- Fills a curved light gap in a toy drone's flank and holds the LED strip behind it.
- Datum: the flank's centre of curvature, which lies outside the body. The flank is hollow seen from outside: its skin is at radius 20.2, and larger radii are inside the body.
- Gap: ±40° from the middle, 4 mm high, centred on the seam between two shells. The shells' wall is 1 mm thick.
- Strip: 2.7 high, front face at radius 23.2, spanning ±45°. It has 12 LEDs, 1 mm wide and 0.5 high, at 2.5 pitch about the middle.
- Stops in the lower shell face the band at radius 21.4, up to 1.2 above the gap's lower edge, at about ±12° and ±31°.
- The craft is picked up here: 10 N of finger push.
- It is dropped in before the upper shell closes. Glow must be even.
- Yearly need: 400,000.

The craft is gripped at this band, so the push has to go into the shell and not into the LEDs. I make the band 1.1 mm thick, which puts its back at radius 21.3, only 0.1 mm from the stops.

Milky polycarbonate spreads the light and stands the handling. The piece is injection moulded, parted at half height and gated on a hidden end tab.

The face is 3.8 mm high and ends at ±39.65°, about 0.1 mm short of the gap at each end. Beyond that, tabs step inward to 1.5 mm behind the skin and run on to ±45°. They pass behind the 1 mm shell wall, so the band cannot come out and needs no fastener.

The tabs reach back to radius 23.2, where the strip is stuck to them. They begin at 36°, just past the last LED. One rib in the middle, 1.2 mm wide, supports the strip between two LEDs. The LEDs then shine from 2.5 mm behind the face, one pitch, so that their spots merge.

The part in CadQuery (millimetres):

```python
"""Side diffuser, placed as in the craft: the origin is the craft's middle, level with its feet.
The flank's centre of curvature is at x = 0, y = BEND_Y, and the seam at z = SEAM."""

from math import cos, degrees, radians
import cadquery as cq

GAP = 0.1  # tolerance of a moulding
PLAY = 2 * GAP  # what two mouldings need between them
MOTOR_X, MOTOR_Y = 39, 40
SEAM = 20
WING_BEND, WING_HALF = 25, 4.8
ARM_ANGLE = 45
BEND_Y = MOTOR_Y - MOTOR_X + WING_BEND / cos(radians(ARM_ANGLE))  # centre of the bend
BAND_H, BAND_THICK = 4, 1.1
SIDE_BAND_ANGLE = 40
LUG_W = 1.2
SIDE_TAB_ANGLES, SIDE_TAB_IN = (36, 45), 1.5
STRIP_IN = 3
STRIP_H = 2.7
SIDE_R = WING_BEND - WING_HALF


def about(middle, size):
    return middle - size / 2, middle + size / 2


def side_angle(run):
    """The angle that a length along a flank's strip takes up."""
    return degrees(run / (SIDE_R + STRIP_IN))


def side_arc(inside, height, angles):
    """A piece of ring in the right wing's bend, between two depths inside the skin and two angles from the middle."""
    return (
        cq.Workplane("XZ", origin=(0, BEND_Y, SEAM))
        .moveTo(SIDE_R + sum(inside) / 2, 0)
        .rect(inside[1] - inside[0], height)
        .revolve(angles[1] - angles[0], (0, 0, 0), (0, 1, 0))
        .rotate((0, BEND_Y, 0), (0, BEND_Y, 1), angles[0] - 90)
    )


def make_side_diffuser():
    """The band in a wing's bend. Its ends step in behind the shells' wall and carry the strip."""
    end, (first, last) = SIDE_BAND_ANGLE - 0.35, SIDE_TAB_ANGLES
    part = side_arc((0, BAND_THICK), BAND_H - PLAY, (-end, end))
    part = part.union(side_arc((BAND_THICK, STRIP_IN), STRIP_H, about(0, side_angle(LUG_W))))
    for s in (1, -1):
        part = part.union(side_arc((BAND_THICK, SIDE_TAB_IN), STRIP_H, sorted((s * first, s * end))))
        part = part.union(side_arc((SIDE_TAB_IN, STRIP_IN), STRIP_H, sorted((s * first, s * last))))
    return part


result = make_side_diffuser()
```
